Fingers must be kept off the drive pulley at the end of a linear axis. This is the main shell of its guard.

Datum: the rail's end at the pulley's height; x toward the rail, y up, z back from the rail's front face.
- The rail is 20 mm thick and stands from y = -50 to 10. A slot for M5 tee nuts runs along its front at y = 0.
- A motor plate closes the back, from z = 20 to 23. Its edges are at x = -61.5 and y = -30 and 30.
- The pulley, 22 mm across, turns at x = -31.5. Its shaft ends at z = 2.4.
- Motor screws at x = -55.1 and -7.9, y = -23.6 and 23.6 come forward to z = 12, through nuts 8 mm across flats.
- A 5 mm belt leaves over the rail and through it.
- The guard slides on along x with all this in place, and is held by one screw.
- The shell carries two 1.5 mm sheets, glued on: a face in front, and a back that hooks behind the motor plate.
- A 12 mm finger must not enter.
- Carriage wheels come as near as x = 39.
- 200 a year, without a mould.

With no mould, the shell is printed in ABS, standing on its 1.5 mm floor, so the walls grow straight up.

The outline is 64 x 65 mm. The wall is 3.5 mm thick and stops at z = 19.5, 0.5 mm in front of the motor plate. From there a 2 mm rim runs round the plate's edge, so the plate lies 1 mm deep over the wall and locates the shell.

The wall toward the rail has to pass everything as the shell slides on. A 32 mm window clears the pulley and the belt. Beside it the wall stands only to z = 11.5, just under the motor screws' tips at z = 12. What stays open over the rail passes less than 9 mm.

A tab, 12.5 x 20 mm, lies on the rail's front with a 5.5 mm hole 6.5 mm from the rail's end, well short of the wheels. The wall's seat and the tab's tip have sloped lead-ins, so the shell finds its way when it starts slightly to one side.

The model, in FreeCAD:

```python
"""Drive cover body.

z starts at the floor's outer face, 1.5 in front of the rail's front face; y points down, and the halves above and below y = 0 are alike.
"""

import FreeCAD as App
import Part
from FreeCAD import Vector

RAIL_WIDTH = 20
PLATE_T = 3
M5_HOLE = 5.5
DRIVE_COVER = (64, 65)
COVER_CORNER = 2.5
TAB_LENGTH, TAB_HEIGHT, TAB_CORNER, TAB_ROOT = 12.5, 20, 3, 1
DRIVE_TAB_SCREW = 6.5
COVER_FLOOR, COVER_WALL, COVER_RIM, COVER_GAP = 1.5, 3.5, 2, 0.5  # the end plate's edge lies 1 deep between wall and back
COVER_SEAT = COVER_FLOOR + RAIL_WIDTH - COVER_GAP
COVER_DEPTH = COVER_SEAT + PLATE_T + 2 * COVER_GAP
BELT_WINDOW, SCREEN_DEPTH = 32, 13  # the wall toward the rail passes the pulley and the belt, and the motor's screws
RAMP_SLOPE, SEAT_RAMP, SHEET_RAMP = 0.4, 1.5, 0.9  # lead-ins on the seat and on the tab's tip: the cover goes on from 1 aside


def rounded_block(x, length, height, depth, corner):
    """A block centred on (x, 0) that stands on z = 0, with its upright edges rounded."""
    block = Part.makeBox(length, height, depth, Vector(x - length / 2, -height / 2, 0))
    return block.makeFillet(corner, [e for e in block.Edges if e.BoundBox.ZLength > depth / 2])


def cover_floor(size, screw_at):
    length, height = size
    plate = rounded_block(-length / 2, length, height, COVER_FLOOR, COVER_CORNER)
    tab = rounded_block(0, 2 * TAB_LENGTH, TAB_HEIGHT, COVER_FLOOR, TAB_CORNER)
    floor = plate.fuse(tab).removeSplitter()
    roots = [
        e for e in floor.Edges
        if e.BoundBox.ZLength > COVER_FLOOR / 2
        and abs(e.CenterOfMass.x) < 0.01
        and abs(abs(e.CenterOfMass.y) - TAB_HEIGHT / 2) < 0.01
    ]
    floor = floor.makeFillet(TAB_ROOT, roots)
    return floor.cut(Part.makeCylinder(M5_HOLE / 2, COVER_FLOOR + 2, Vector(screw_at, 0, -1)))


def ramp(x, z, rise):
    """The side view of a lead-in that ends at x, where it lies by rise off the face at z."""
    start = Vector(x - abs(rise) / RAMP_SLOPE, 0, z)
    return Part.Face(Part.makePolygon([start, Vector(x, 0, z), Vector(x, 0, z + rise), start]))


size = DRIVE_COVER
screw_at = DRIVE_TAB_SCREW
screen = SCREEN_DEPTH

length, height = size
seat_ramp, tab_ramp = ramp(0, COVER_SEAT, -SEAT_RAMP), ramp(TAB_LENGTH, COVER_FLOOR, -SHEET_RAMP)
body = cover_floor(size, screw_at)
for thickness, depth in ((COVER_WALL, COVER_SEAT), (COVER_RIM, COVER_DEPTH)):
    outside = rounded_block(-length / 2, length, height, depth, COVER_CORNER)
    inside = rounded_block(-length / 2, length - 2 * thickness, height - 2 * thickness, depth, 1)
    body = body.fuse(outside.cut(inside)).removeSplitter()
for width, sill in ((BELT_WINDOW, COVER_FLOOR), (height - 2 * COVER_WALL, screen), (height - 2 * COVER_RIM, COVER_SEAT)):
    body = body.cut(Part.makeBox(4 * COVER_WALL, width, COVER_DEPTH, Vector(-2 * COVER_WALL, -width / 2, sill)))
reach = height / 2 - COVER_RIM
for side in (seat_ramp, tab_ramp):
    body = body.cut(side.translated(Vector(0, -reach, 0)).extrude(Vector(0, 2 * reach, 0)))

result = body.removeSplitter()
Part.show(result)
```
